A robot's round housing is closed by a lid that comes off for service, and the joint must keep out water jets. The seal between them is wanted, 200 a year. All sizes are from the housing's axis.
- Housing rim: flat, from radius 363 to 400.
- Lid edge: presses between radius 393 and 400, and on a 20 mm pad round each screw.
- Fifteen M10 screws at radius 380, at 0, ±19 and ±41° from each of three arms 120° apart.
- Round each screw lies a metal spacer, 15 mm across and 2 mm thick, which sets the gap.
- The air inside reaches about 63 °C.
- It must seal again after the lid has been opened.

The spacers fix the gap at 2 mm, so the seal needs a soft material with a known squeeze. I take 3 mm closed-cell EPDM foam. It is pressed by a third and takes up no water. When the lid is lifted it springs back only in part, because foam held warm takes a set: if half of the 1 mm squeeze stays, the ring stands 2.5 mm high and is still pressed by a fifth. A ring found thinner than that is replaced before the lid goes back on. At this number it is cut from sheet and needs no mould.

The ring is 799 mm outside and 734 inside. Its outer edge lies under the lid's narrow pressing edge, so the sealing line runs unbroken outside the screws. Water that creeps under a screw's head runs down its hole and comes out inside that line; there the 20 mm pad presses a ring of foam 2.3 mm wide round the spacer, which shuts it off. The inner edge stays 4 mm back from the rim's bore, so no foam hangs into the housing. Holes of 15.4 mm let the spacers stand metal to metal and keep them in place while the lid is lowered. About 5 mm of foam remains inside each hole, which holds the ring together in handling.

The part in CadQuery (millimetres):

```python
"""Lid gasket."""

from math import cos, radians, sin
import cadquery as cq

ARMS = (0, 120, 240)
RIM_R = 400
RIM_BORE_R = 363
GASKET_T = 3
GASKET_STOP_D = 15
LID_SCREW_R = 380
LID_SCREW_ANGLES = (-41, -19, 0, 19, 41)


def polar(r, angle):
    return r * cos(radians(angle)), r * sin(radians(angle))


LID_SCREWS = [polar(LID_SCREW_R, arm + a) for arm in ARMS for a in LID_SCREW_ANGLES]
CENTRE = [(0, 0)]


def disc(d, thickness, *holes):
    """A flat round blank with holes given as (places, diameter)."""
    blank = cq.Workplane("XY").circle(d / 2)
    for places, size in holes:
        blank = blank.pushPoints(places).circle(size / 2)
    return blank.extrude(thickness)


result = disc(2 * RIM_R - 1, GASKET_T, (CENTRE, 2 * RIM_BORE_R + 8), (LID_SCREWS, GASKET_STOP_D + 0.4))
```
